A 596 kg tracked carrier is craned on and off trucks, and lashed down for the road. Each of its two axle arms gets one point for both jobs. Distances are from the drive axle's line and the ground.

- The arm is a steel box: top face 418 mm high, from 90 mm ahead to 90 mm behind; its rear face is 190 mm high.
- The machine's centre of gravity lies about 196 mm behind the axle line, and it must hang level.
- Reckon with twice the static load: 5.85 kN upward on each point.
- Shackle pins up to 30 mm; a 50 mm lashing strap needs an opening of its own.
- Sideways, stay between 370 and 440 mm from the machine's middle, clear of the pitching body and the track.
- Quantity: 300 a year.

The lifting point has to stand 110 mm behind the arm, so the part is a bracket as much as an eye. I cut it from 9.53 mm S355 plate by laser and shape it to sit on the arm's top and run 88 mm down its rear face. Both edges are welded.

The 36 mm sling hole lies 200 mm behind the axle line, 4 mm from the centre of gravity. At the arm's rear face the plate is about 148 mm deep, so 5,850 N × 110 mm bends it with only 19 N/mm². Above the hole 13 mm of metal remains, less 7 mm² for its rounded edges, which gives 5,850 / (2 × (13 × 9.53 − 7)) = 25 N/mm² in tear-out.

A separate window over the arm, 108 mm long at its base, takes the lashing strap and leaves the sling hole free. The webbing, about 3 mm thick, bends over the edges along both faces of the plate, and the laser leaves these square, with no radius at all, so that they could cut it. Before the plate is painted, the window's edges on both faces are therefore ground to a radius of 4 mm, which is more than the thickness of the webbing. The plate's outer edges get the same radius, in one run round the free outline from weld to weld. Only the two welded edges and the sling hole stay square.

CAD program (CadQuery, mm):

```python
"""Lifting eye, drawn lying flat: x runs back from the drive axle's line, y is the height above the ground, and z the plate's thickness."""

import cadquery as cq

T10 = 9.53
ARM_Y = 90
ARM_TOP = 418
SLING_AT, SLING_D = (200, 450), 36
LIFTING_EYE = [(-85, ARM_TOP), (ARM_Y, ARM_TOP), (ARM_Y, 330), (106, 330, 10), (SLING_AT[0] + 34, 425, 25), (SLING_AT[0] + 34, 482, 28), (66, 478, 6), (62, 494, 20),
               (8, 524, 35), (-85, 445, 10)]
EYE_WINDOW = [(-58, 436, 8), (50, 436, 10), (44, 480, 15), (10, 503, 20)]
STRAP_R = 4  # on the edges that a lashing strap bends over; its webbing is about 3 thick


def plate(corners, t):
    """A flat plate on z = 0 through (u, v) or (u, v, radius) corners."""
    piece = cq.Workplane("XY").polyline([c[:2] for c in corners]).close().extrude(t)
    for u, v, radius in (c for c in corners if len(c) == 3):
        piece = piece.edges("|Z").edges(cq.selectors.NearestToPointSelector((u, v, t / 2))).fillet(radius)
    return piece


def make_lifting_eye():
    """The window and the free outline are rounded on both faces; the two welded edges stay square."""
    sling_hole = cq.Workplane("XY").center(*SLING_AT).circle(SLING_D / 2).extrude(T10)
    return (
        plate(LIFTING_EYE, T10)
        .cut(plate(EYE_WINDOW, T10))
        .faces("<Z or >Z")
        .edges()
        .filter(lambda edge: min(abs(edge.Center().x - ARM_Y), abs(edge.Center().y - ARM_TOP)) > 0.1)
        .fillet(STRAP_R)
        .cut(sling_hole)
    )


result = make_lifting_eye()
```
